- Seals the joint between the two halves of a greased gear case on an outdoor cart.
- Datum: the axle's centre in the joint plane, with the motor's centre at (-40, 0).
- One half has a recess 0.4 mm deep, bounded by circles of 43.8 mm radius about the axle and 54.3 mm about the motor. Outside it the halves must meet metal to metal, and three more M4 screws clamp them there, round the axle. Round the motor, beyond about 63 degrees to either side of the line to the axle, the case itself ends at 54 mm radius, so the recess is open outward and no metal meets.
- Openings to keep free: 40.5 mm radius about the axle, 46.5 mm about the motor.
- Three M4 screws, at 108, 180 and 252 degrees, and a 4 mm dowel at 216 degrees pass through, all 48.5 mm from the motor's centre, with 0 degrees toward the axle. The case has a round boss of 4.5 mm radius at each.
- Mineral grease inside, splash water outside, little pressure.
- Must come apart for repair. 2,000 a year.

Grease decides the rubber: NBR resists mineral oil. A flat ring in one piece suits the recess, cut from 0.5 mm sheet on a steel-rule die.

In the 0.4 mm recess the sheet is squeezed by 0.1 mm, a fifth of its thickness, and round the axle the metal faces then stop the joint. At the three screws through the gasket nothing but the rubber does. So the screws round the axle must be tightened first, and these three then to only about 1 N m, a third of what is usual for M4, or they crush the rubber and bend the case. Thread locker keeps them from working loose. The outline is 43.5 and 54 mm in radius. Round the axle that is 0.3 mm inside the recess, which gives the rubber room to spread; round the motor it is flush with the case's open edge.

The band is 3 mm wide round the gear and 7.5 mm round the motor. The screws and the dowel lie so near the motor's opening that plain holes would break through its edge. Round each of the four I keep an island of 5.5 mm radius that follows the boss and overhangs it by 1 mm, clear of the gears. With a 4.5 mm hole, 3.25 mm of rubber remains on both sides. Toward the opening the boss clamps 2.25 mm of it, which still keeps grease from creeping along a screw.

CAD program (CadQuery, mm):

```python
"""Case gasket."""

import math
import cadquery as cq

CLEAR_M4 = 4.5
MOTOR_AT = (-40, 0)
RING_R = 54
CASE_R = 43.5
GASKET = 0.5
CASE_BOSS_R = 4.5
CHAMBER_R = 48
GEAR_ROOM_R = 40.5


def polar(radius, degrees, about=(0, 0)):
    return about[0] + radius * math.cos(math.radians(degrees)), about[1] + radius * math.sin(math.radians(degrees))


SHORT_SCREWS = [polar(48.5, a, MOTOR_AT) for a in (108, 180, 252)]
DOWELS = [polar(46.5, 24), polar(48.5, 216, MOTOR_AT)]


def discs(places, radius):
    """Round discs of the gasket's thickness."""
    return cq.Workplane("XY").pushPoints(places).circle(radius).extrude(GASKET)


GASKET_LOBES = (((0, 0), CASE_R), (MOTOR_AT, RING_R))

gasket = cq.Workplane("XY")
for place, radius in GASKET_LOBES:
    gasket = gasket.union(discs([place], radius))

opening = (
    discs([(0, 0)], GEAR_ROOM_R)
    .union(discs([MOTOR_AT], CHAMBER_R - 1.5))
    .cut(discs(SHORT_SCREWS + DOWELS[1:], CASE_BOSS_R + 1))
)

gasket = gasket.cut(opening).cut(discs(SHORT_SCREWS + DOWELS[1:], CLEAR_M4 / 2))

result = gasket
```
